Two of these guides hold a removable plate carrier on a polished round bar of 7.95 mm and slide along it at 150 mm/s. The user presses the carrier on and pulls it off by hand, with about 20 N for each guide. The carrier's underside lies 14.5 mm above the bar's axis and has two 3.4 mm screw holes for each guide, 4.5 mm to either side of that axis; M3 screws reach 6 mm below it.

Along the bar, the next moving part starts 9 mm from the guide's middle. A wall stands 16 mm behind the axis, and the deck lies 8.5 mm below it. Buffer wets the bar, nobody oils it, and 800 guides are used a year.

Sliding dry and springing open are both jobs for acetal. The guide has one constant section, so it is milled standing on end, and the two threads follow in a jig.

The bore is 8.05 mm, which leaves 0.1 mm of play on the bar. Below the axis it narrows to a mouth of 7.65 mm, so the bar must spread the jaws by 0.3 mm in all. The jaws are 1.6 mm thick beside the bore, thin enough to give, and the mouth flares to 9.45 mm at its lower end to find the bar. I aim at 20 N a guide; the snap force has to be tested.

Above the jaws the body widens to 17 mm for two M3 threads, 6.75 mm deep. With 9 mm along the bar, it keeps 4.5 mm from the next part.

The part in build123d (millimetres):

```python
"""Carrier guide. Two springy jaws that snap over the rail; the origin lies on the rail's axis."""

from build123d import *

RAIL_Z = 85.5
CARRIER_Z = 100
GUIDE_SIZE = (17, 9)
GUIDE_SCREWS = (-4.5, 4.5)
GUIDE_BORE, GUIDE_MOUTH, GUIDE_JAW, GUIDE_THREAD = 8.05, 7.65, 1.6, 6.75  # each snaps on with 20 N
PITCH = {3: 0.5, 4: 0.7, 5: 0.8, 6: 1, 10: 1, 12: 0.75, 16: 1}
THREAD_DEPTH = {3: 8, 4: 8, 5: 13, 6: 13}  # of blind threads
UNDER = (Align.CENTER, Align.CENTER, Align.MAX)
CUT = Mode.SUBTRACT


def hole(d, depth, lead_in=0):
    """A hole down from each current location."""
    Cylinder(d / 2, depth, align=UNDER, mode=CUT)
    if lead_in:
        Cone(d / 2, d / 2 + lead_in, lead_in, align=UNDER, mode=CUT)


def tapped(d, depth=None):
    """A blind thread, drilled three pitches deeper."""
    depth = depth or THREAD_DEPTH[d]
    hole(d, depth)
    hole(d - PITCH[d], depth + 3 * PITCH[d])


top, jaw, mouth = CARRIER_Z - RAIL_Z, GUIDE_BORE / 2 + GUIDE_JAW, GUIDE_MOUTH / 2
with BuildPart() as guide:
    with BuildSketch(Plane.XZ) as outline:
        side = [(mouth, 0), (mouth, -2.2), (mouth + 0.9, -4), (jaw, -4), (jaw, 5), (GUIDE_SIZE[0] / 2, 5), (GUIDE_SIZE[0] / 2, top)]
        Polygon(*side, *[(-x, z) for x, z in side[::-1]], align=None)
        fillet([v for v in outline.vertices() if abs(abs(v.X) - jaw) < 0.01 and v.Y > 0], 2.2)
        Circle(GUIDE_BORE / 2, mode=CUT)
    extrude(amount=GUIDE_SIZE[1] / 2, both=True)
    with Locations(*[(x, 0, top) for x in GUIDE_SCREWS]):
        tapped(3, GUIDE_THREAD)

result = guide.part
```
